- Middle piece of a scooter's handlebar. It joins two steering columns to the two folding handlebar arms. Datum: its middle, x sideways.
- Columns: two 40 x 40 mm profiles side by side, centred at x = ±20, end against its underside. Each has an M6 thread in its core.
- Arms: a 40 x 40 mm hinge foot meets each end, at x = ±40, drawn on by a central M8 screw that enters 16 mm. A tab 7.6 mm wide keeps each foot from turning.
- Tie plates lie on its front and back and need M6 fixings at x = ±20.
- Load: 100 N of pull at each grip, 228 mm beyond the end, so 23 N m at each end.
- The top faces the rider, so no screw heads may stand out.
- 3,000 a year.

Columns and hinge feet are both 40 mm square, so an 80 mm length of slotted 40 x 40 mm extrusion in 6063-T6 lies flush with all of them. Its slots take the tie plates' nuts and the hinges' tabs without any machining.

Strength is no issue: 23 N m against a foot that bears 19.5 mm from its screw pulls with 1.2 kN. The core is tapped M8 at both ends.

Two M6 cross holes at x = ±20 run down into the columns. Their 11 mm counterbores open the slot down to its floor, 14 mm deep, so the heads bear on solid metal well below the surface.

The holes cross the M8 threads, which sets a limit. The hinge screw ends 16 mm in, and the M6 screw's flank lies 17 mm in. That leaves 1 mm, so a longer hinge screw must not be fitted.

CAD program (CadQuery, mm):

```python
"""Cross bar. z runs along it from its left end, so the brief's x is z - 40; its top faces -y."""

import math
import cadquery as cq

M6_HOLE = 6.6
M6_HEAD = 11
GRID, HALF, EDGE = 40, 20, 2
SLOT, MOUTH, LIP, CHAMBER, SLOT_DEPTH = 8.2, 11, 3.5, 21, 14
CORE, CORE_THREAD, VOID = 5, 28, 6.4
CROSS_BAR = 80
THREAD, TAP_DRILL = 8, 6.8


def tan(degrees):
    return math.tan(math.radians(degrees))


def both_sides(half):
    """The points of a half outline, and their mirror images about the y axis."""
    return half + [(-x, y) for x, y in half[::-1]]


def tapped(thread, depth, drill, drill_depth):
    """Blind tapped hole, running down from the origin to the point of the tap drill."""
    point = drill / 2 / tan(59)
    return (
        cq.Workplane("XZ")
        .polyline([(0, 1), (thread / 2, 1), (thread / 2, -depth), (drill / 2, -depth), (drill / 2, -drill_depth), (0, -drill_depth - point)])
        .close()
        .revolve(360, (0, 0), (0, 1))
    )


def profile(length):
    floor = HALF - SLOT_DEPTH
    slot = (
        cq.Workplane("XY")
        .polyline(both_sides([(MOUTH / 2, HALF + 1), (MOUTH / 2, HALF - 0.8), (SLOT / 2, HALF - 0.8), (SLOT / 2, HALF - LIP), (CHAMBER / 2, HALF - LIP), (CHAMBER / 2, CHAMBER / 2 + 1.5), (floor - 1.5, floor)]))
        .close()
        .extrude(length)
    )
    void = HALF - 1.6 - VOID / 2
    voids = (
        cq.Workplane("XY")
        .rarray(2 * (void + 0.3), 2 * (void + 0.3), 2, 2)
        .rect(VOID - 0.6, VOID - 0.6)
        .extrude(length)
        .edges("|Z")
        .fillet(1)
    )
    body = cq.Workplane("XY").rect(GRID, GRID).extrude(length).edges("|Z").fillet(EDGE)
    for angle in (0, 90, 180, 270):
        body = body.cut(slot.rotate((0, 0, 0), (0, 0, 1), angle))
    core = cq.Workplane("XY").circle(CORE / 2).extrude(length)
    return body.cut(voids).cut(core)


length = CROSS_BAR
holes = [(CROSS_BAR / 2 - HALF, 0), (CROSS_BAR / 2 + HALF, 0)]

thread = tapped(THREAD, CORE_THREAD, TAP_DRILL, CORE_THREAD + 3)
top = cq.Workplane("ZX", origin=(0, -HALF, 0))

result = (
    profile(length)
    .cut(thread.rotate((0, 0, 0), (1, 0, 0), 180))
    .cut(thread.translate((0, 0, length)))
    .cut(top.pushPoints(holes).circle(M6_HOLE / 2).extrude(GRID))
    .cut(top.pushPoints(holes).circle(M6_HEAD / 2).extrude(SLOT_DEPTH))
)
```
